The camera head of an outdoor robot turns on this upright part, 100 a year, and a 5 mm cable with a 9.5 mm plug must pass up its middle. Heights run from the underside of a fixed plate: two bearings 40 × 62 × 12 mm start at 12 and 55, a 45 mm shaft seal spans 73 to 81, and the head's 30 mm bore, with an 8 mm keyway, runs from 83 to 115.5; the head's floor above it, with a 21 mm hole, ends at 127 and must be clamped from above with 8 kN. Below the plate sit an encoder ring (bore 25, from 0 to −18, set screw at −14) and a worm wheel (bore 25 with 8 mm keyway, −18 to −41) that gives up to 12 N m, and a fixed slip ring leaves room down to −50.

Everything on the part is concentric, and a seal runs on it in the wet. I turn it from stainless 303, which cuts well and won't rust under the lip; two keyways and a flat are milled afterwards.

The diameters step down from a 45 mm seal track, so each neighbour slides on from its own end. The upper bearing meets a shoulder at 67, and a circlip groove just under the lower bearing holds the spindle down. The head seats on the step from 45 to 30 mm at 83. Above it an M20 × 1.5 thread passes the floor's 21 mm hole and ends at 143, with room for washer and nut.

A 12 mm bore passes the 9.5 mm plug. It leaves about 146 mm² at the thread's root, so 8 kN gives 55 MPa. Keys 8 mm wide carry the torque to wheel and head, and the flat at −14 clocks the encoder ring. The lower end stops at −48, 2 mm above the slip ring's room.

CAD program (CadQuery, mm):

```python
"""Pan spindle. Its z points up; the underside of the fixed plate, from which the heights run, lies at z = 700."""

import cadquery as cq

LEAD_IN, TIGHT, PLAY = 0.5, 0.01, 0.02  # chamfer; bearing seats over size; sliding seats under size
NECK_Z0 = 783
NECK_Z1 = 813
WHEEL_HUB = 16
MOUNT_Z = -25
SEAT_D, SHAFT_KEY, KEY_Z = 25, (8, 7, 18, 4), 5
SLIDE_R, RING_SCREW_Z, RING_FLAT = (SEAT_D - PLAY) / 2, 14, (6, 11.5)  # where wheel and encoder ring slide on; the width and radius of the flat that clocks the ring
PAN_PLATE_Z0 = 700
PAN_WHEEL_Z = PAN_PLATE_Z0 + MOUNT_Z
PAN_BEARING_Z = (712, 755)
SPINDLE_Z0 = 652
SPINDLE_BORE = 12
STUB_D = 30
HEAD_THREAD = (20, 1.5)
SPINDLE_Z1 = 843


def wheel_seat(z, way):
    """The outline of a shaft's end from the worm wheel at z onward, with the groove for its circlip."""
    groove = z + way * WHEEL_HUB
    return [(SLIDE_R, groove), (11.95, groove), (11.95, groove + way * 1.3), (SLIDE_R, groove + way * 1.3)]


def keyway(width, length, depth, shaft_d, z):
    """A closed keyway on the +x side of a shaft along z."""
    return cq.Workplane("YZ").workplane(offset=shaft_d / 2 - depth).center(0, z).slot2D(length, width, 90).extrude(shaft_d)


def ring_flat(z):
    """The flat for an encoder ring's set screw, on the +x side of a shaft along z."""
    return cq.Workplane("XY").box(SEAT_D, SEAT_D, RING_FLAT[0], centered=(False, True, True)).translate((RING_FLAT[1], 0, z))


def make_pan_spindle():
    r, seat, stub, groove, collar = SLIDE_R, 20 + TIGHT / 2, STUB_D / 2 - PLAY / 2, PAN_BEARING_Z[0], PAN_BEARING_Z[1] + 12
    (width, _, length, depth), bore, (thread_d, pitch) = SHAFT_KEY, SPINDLE_BORE / 2, HEAD_THREAD
    outline = [
        (bore, SPINDLE_Z0), (r - LEAD_IN, SPINDLE_Z0), (r, SPINDLE_Z0 + LEAD_IN), *wheel_seat(PAN_WHEEL_Z, -1)[::-1],
        (r, PAN_PLATE_Z0), (seat - 1, PAN_PLATE_Z0), (seat, PAN_PLATE_Z0 + 1),
        (seat, groove - 1.85), (18.75, groove - 1.85), (18.75, groove), (seat, groove),
        (seat, collar), (21.5, collar), (22.5, collar + 2), (22.5, NECK_Z0),
        (stub, NECK_Z0), (stub, NECK_Z1 - 1), (stub - 1, NECK_Z1),
        (thread_d / 2, NECK_Z1), (thread_d / 2, SPINDLE_Z1 - pitch), (thread_d / 2 - pitch, SPINDLE_Z1), (bore, SPINDLE_Z1),
    ]
    return (
        cq.Workplane("XZ")
        .polyline(outline)
        .close()
        .revolve(360, (0, 0, 0), (0, 1, 0))
        .cut(keyway(width, length, depth, SEAT_D, PAN_WHEEL_Z - KEY_Z))
        .cut(keyway(width, length, depth, STUB_D, NECK_Z0 + 12))
        .cut(ring_flat(PAN_PLATE_Z0 - RING_SCREW_Z))
    )


result = make_pan_spindle()
```
